The push rod of a robot arm hangs on one side of the forearm's tail, and this pin holds it there. The tail is 64 thick with a reamed 25 bore.

From the tail's face on the rod's side, outward, come an 8 mm sleeve, a taper roller bearing of 25 bore to 23, a 2 mm spacer, and a second bearing to 40. The eye's outer lip seal sits from 42 to 46 and needs a 30 mm journal. An M24 × 1.5 locknut, 12 high, goes on the tail's other face and must draw everything tight.

The rod pulls or pushes with up to 12.3 kN, acting 24 mm out from the tail. It rocks through 120°. Fitters will assemble it from the rod's side, where nothing wider than the seal's journal fits. Quantity: 150 a year.

This pin is a cantilever: 12.3 kN × 24 mm is 295 N m at the tail's face. A 25 mm section carries that at 192 MPa, which calls for 42CrMo4 rather than plain steel. It is turned and threaded from bar.

The shank is one diameter, 24.99, for the 104 mm from the last bearing to the nut. It fits the bearings and the reamed tail alike.

The head does two jobs. It bears on the outer bearing's inner ring, and at 29.98 across and 6 long it is also the journal that the lip seal needs. That leaves no room for a hexagon, so two 4 mm holes in its end take a pin spanner while the nut is tightened.

A 3 mm relief ends the thread inside the tail's bore, and the nut can clamp the stack fully.

CAD program (CadQuery, mm):

```python
"""Tail pin."""

import cadquery as cq

PIN_D, SLEEVE_D = 25, 30
PIN_THREAD = 24
PIN_HEAD = 6
NUT_T = 12
EYE_W = 39
EYE_LIP = 5
EYE_X = 35
CAP_SPIGOT = 2
EYE_BEARINGS = (EYE_X + EYE_LIP, EYE_X + EYE_W - CAP_SPIGOT)
TAIL_HALF = 32
PIN_GRIP = EYE_BEARINGS[1] + TAIL_HALF

# z = 0 under the head, which is 40 out from the tail's face, and +z points away from the tail;
# the thread ends in a relief inside the last bore.
end, r, head = -PIN_GRIP, PIN_D / 2 - 0.005, SLEEVE_D / 2 - 0.01
tip = end - NUT_T - 2

pin_section = [
    (0, tip),
    (PIN_THREAD / 2 - 1.2, tip),
    (PIN_THREAD / 2, tip + 1.2),
    (PIN_THREAD / 2, end),
    (PIN_THREAD / 2 - 1.2, end),
    (PIN_THREAD / 2 - 1.2, end + 3),
    (r - 0.5, end + 3),
    (r, end + 3 + 0.5),
    (r, 0),
    (head, 0),
    (head, PIN_HEAD - 1),
    (head - 1, PIN_HEAD),
    (0, PIN_HEAD),
]

result = (
    cq.Workplane("XZ")
    .polyline(pin_section)
    .close()
    .revolve(360, (0, 0), (0, 1))
)

result = (
    result.copyWorkplane(cq.Workplane("XY", origin=(0, 0, PIN_HEAD)))
    .pushPoints([(18 / 2, 0), (-18 / 2, 0)])
    .hole(4, 4)
)
```
